Behind a robot's base, a box joins the cable passage to the panel that carries the sockets. Heights are above the floor, widths from the centre line.

- Base side: a flat face with a gasket 168 mm wide, from 16 to 145 mm high, closed to 1 mm. The passage is 124 mm wide and 25 to 128 mm high. Four M6 threads sit at ±74 mm, 40 and 122 mm high.
- Panel side: a 4 mm steel panel, 320 × 134 mm, centred 81 mm high, on a gasket closed from 1.2 to 1 mm. Its inner face is 81 mm behind the base's face.
- The panel has M5 clearance holes at 0, ±79 and ±151 mm, 23 and 139 mm high, and at ±151 mm, 81 mm high.
- Wires and hoses need 60 mm of depth to bend.
- IP54; knocks in transport.
- 400 a year.

The box needs two flat sealing faces, twelve threads and no leaking seams. A folded steel box would need welded corners and added nuts. One A356 sand casting has the bosses built in, and 400 a year does not pay for a die.

With both gaskets closed, 79 mm is left between the faces. An 8 mm floor toward the base leaves 71 mm of depth for the wires. The walls are 7 mm at the panel's rim. The outside narrows by 1° a side toward the base so that it leaves the mould, and a core forms the inside.

Each M5 thread has its own 16 × 14 mm boss along the wall. The screws are at most 79 mm apart, which keeps the panel pressing on its gasket between them. The four M6 heads sit on spots cut 1 mm into the floor, outside the passage. Both joint faces are milled, and the box is painted.

The part in build123d (millimetres):

```python
"""Connector box, seen from behind: x across from the centre line, y up from the floor, z to the rear. The base's face is at z = 220."""

import math
from functools import cache
from typing import NamedTuple
from build123d import *

CUT = Mode.SUBTRACT
PITCH = {3: 0.5, 4: 0.7, 5: 0.8, 6: 1, 8: 1.25, 10: 1.5, 12: 1.75, 14: 2, 16: 2, 32: 1.5}
HEAD = {3: 5.5, 4: 7, 5: 8.5, 6: 10, 8: 13, 10: 16, 12: 18, 14: 21, 16: 24}  # ISO 4762
HEX_KEY = {3: 2.5, 4: 3, 5: 4, 6: 5, 8: 6, 10: 8, 12: 10, 14: 12, 16: 14}
CLEARANCE = {3: 3.4, 4: 4.5, 5: 5.5, 6: 6.6, 8: 9, 10: 11, 12: 13.5, 14: 15.5, 16: 17.5}  # ISO 273
COUNTERBORE = {3: 6.5, 4: 8, 5: 10, 6: 11, 8: 14.5, 10: 18, 12: 22}
SLIP = 0.04  # comes off a shaft or pilot that slides into its bore
GASKET = 1
LEAD_IN = 0.5
CENTRE = [(0, 0)]


def grid(xs, ys):
    return [(x, y) for x in xs for y in ys]


def sign(value):
    return 1 if value > 0 else -1


class Holes(NamedTuple):
    """Like holes along the normal of a plane. Kinds: through, blind, flat, ream, tap, tap through, bore, seat."""
    kind: str
    d: float
    mouth: float
    end: float
    on: Plane = Plane.XY
    at: list = CENTRE

    @property
    def way(self):
        return sign(self.end - self.mouth)

    @property
    def pilot(self):
        """The drill that goes before a tap or reamer, and where it ends."""
        if self.kind == "ream":
            return self.d - 0.2, self.end + 0.6 * self.way
        return round(self.d - PITCH[self.d], 1), self.end + 3 * PITCH[self.d] * self.way


class Fixing(NamedTuple):
    """A set of cap screws: the two pieces meet at face, and the heads bear at seat."""
    size: int
    length: int
    face: float
    seat: float
    at: list = CENTRE

    def tapped(self, on=Plane.XY, through=None):
        if through is not None:
            return [Holes("tap through", self.size, self.face, through, on, self.at)]
        end = self.seat + sign(self.face - self.seat) * (self.length + math.ceil(2 * PITCH[self.size]))
        return [Holes("tap", self.size, self.face, end, on, self.at)]

    def cleared(self, on=Plane.XY, sunk_from=None):
        sunk = [] if sunk_from is None else [Holes("flat", COUNTERBORE[self.size], sunk_from, self.seat, on, self.at)]
        return [*sunk, Holes("through", CLEARANCE[self.size], self.seat, self.face, on, self.at)]

    def screws(self, *places):
        upright = Rot(0 if self.seat > self.face else 180, 0, 0)
        return [place * Pos(x, y, self.seat) * upright * make_screw(self.size, self.length) for place in places for x, y in self.at]


class Round(NamedTuple):
    """A round piece that begins at start. Each step is a diameter and the place where it ends; flare widens the bore's last mouth."""
    start: float
    outside: list
    inside: list = []
    edge: float = LEAD_IN
    flare: float = 0

    @property
    def end(self):
        return self.outside[-1][1]

    @property
    def eased(self):
        """A unit's case as it is ground, to slide into seats of its nominal sizes."""
        return self._replace(outside=[(d - SLIP, z) for d, z in self.outside])

    def contour(self, inner=False):
        """(radius, z) along one side from start to end, with the outside corners chamfered."""
        steps, out = (self.inside or [(0, self.end)], -1) if inner else (self.outside, 1)
        points, z0 = [], self.start
        for k, (d, z1) in enumerate(steps):
            rise = [out * (d - steps[n][0]) / 2 if 0 <= n < len(steps) else d for n in (k - 1, k + 1)]
            first, last = (self.edge if d > 6 and step > 1.5 * self.edge else 0 for step in rise)
            points += [(d / 2 - out * first, z0), (d / 2, z0 + first), (d / 2, z1 - last), (d / 2 - out * last, z1)]
            z0 = z1
        if inner and self.flare:
            points[-2:] = [(d / 2, z0 - 3 * self.flare), (d / 2 + self.flare, z0)]
        return list(dict.fromkeys(points))


BASE_REAR = 220
TUNNEL_HALF, TUNNEL_FLOOR, TUNNEL_TOP = 62, 25, 128
BOX_SCREWS = Fixing(6, 20, BASE_REAR, BASE_REAR + 8, grid((-74, 74), (40, 122)))
BOX_WIDE, BOX_HIGH, BOX_MIDDLE, BOX_REAR, BOX_WALL = 320, 134, 81, 300, 7
PANEL_THICK = 4
PANEL_INSIDE = BOX_REAR + GASKET
PANEL_FACE = PANEL_INSIDE + PANEL_THICK
PANEL_SIDES = (-151, 151)
PANEL_SCREWS = Fixing(5, 16, BOX_REAR, PANEL_FACE, grid((*PANEL_SIDES, -79, 0, 79), (23, 139)) + grid(PANEL_SIDES, [BOX_MIDDLE]))
BOX_HOLES = [*BOX_SCREWS.cleared(sunk_from=BOX_SCREWS.seat + 1), *PANEL_SCREWS.tapped()]


def polygon(points, radius=0):
    with BuildSketch() as shape:
        area = sum(a[0] * b[1] - b[0] * a[1] for a, b in zip(points, [*points[1:], points[0]]))
        Polygon(*points[::sign(area)], align=None)
        if radius:
            fillet(shape.vertices(), radius)
    return shape.sketch


def oblong(x0, x1, y0, y1, radius=0):
    return polygon([(x0, y0), (x1, y0), (x1, y1), (x0, y1)], radius)


def centred(wide, high, radius=0, at=(0, 0)):
    return oblong(at[0] - wide / 2, at[0] + wide / 2, at[1] - high / 2, at[1] + high / 2, radius)


def prism(sketch, start, end, on=Plane.XY, mode=Mode.ADD, taper=0):
    way = on.z_dir * sign(end - start)
    faces = [face if face.normal_at().dot(way) > 0 else -face for face in (on.offset(start) * sketch).faces()]
    extrude(faces, abs(end - start), taper=taper, mode=mode)


def turned(section, on=Plane.XY, mode=Mode.ADD):
    """Revolves a half section, drawn in radius and z: a Round, a list of corners or a sketch."""
    if isinstance(section, Round):
        section = section.contour() + section.contour(inner=True)[::-1]
    if isinstance(section, list):
        section = polygon(section)
    revolve((Plane(on.origin, on.x_dir, -on.y_dir) * section).faces(), Axis(on.origin, on.z_dir), mode=mode)


def drilled(holes):
    for hole in holes:
        r, way = hole.d / 2, hole.way
        wall = [(r, hole.mouth), (r, hole.end)]
        if hole.kind == "seat":
            wall[:1] = [(r + LEAD_IN, hole.mouth), (r, hole.mouth + LEAD_IN * way)]
        if hole.kind in ("tap", "ream"):
            pilot, bottom = hole.pilot
            wall += [(pilot / 2, hole.end), (pilot / 2, bottom)]
        with BuildPart() as tool:
            turned([(0, hole.mouth), *wall, (0, wall[-1][1])])
        add([hole.on.location * Pos(x, y) * tool.part for x, y in hole.at], mode=CUT)


def box_outline(inset=0):
    return centred(BOX_WIDE - 2 * inset, BOX_HIGH - 2 * inset, 7 - inset / 2, (0, BOX_MIDDLE))


def box_passage():
    return oblong(-TUNNEL_HALF, TUNNEL_HALF, TUNNEL_FLOOR, TUNNEL_TOP, 10)


def box_opening():
    with BuildSketch() as opening:
        add(box_outline(BOX_WALL))
        for point in PANEL_SCREWS.at:
            add(centred(16, 14, 0, point), mode=CUT)
        fillet(opening.vertices(), 4)
    return opening.sketch


@cache
def make_screw(size, length):
    with BuildPart() as screw:
        tip, r, head = min(0.12 * size, 0.6), size / 2, HEAD[size] / 2
        turned([(0, -length), (r - tip, -length), (r, tip - length), (r, 0), (head, 0), (head, 0.9 * size), (head - 0.09 * size, size), (0, size)])
        with BuildSketch(Plane.XY.offset(size)):
            RegularPolygon(HEX_KEY[size] / 2, 6, major_radius=False)
        extrude(amount=-0.55 * size, mode=CUT)
    return screw.part


with BuildPart() as box:
    prism(box_outline(), BOX_REAR, BASE_REAR + GASKET, taper=1)
    prism(box_opening(), BOX_REAR, BOX_SCREWS.seat + 1, mode=CUT)
    prism(box_passage(), BASE_REAR, BOX_SCREWS.seat + 1, mode=CUT)
    drilled(BOX_HOLES)

result = box.part
```
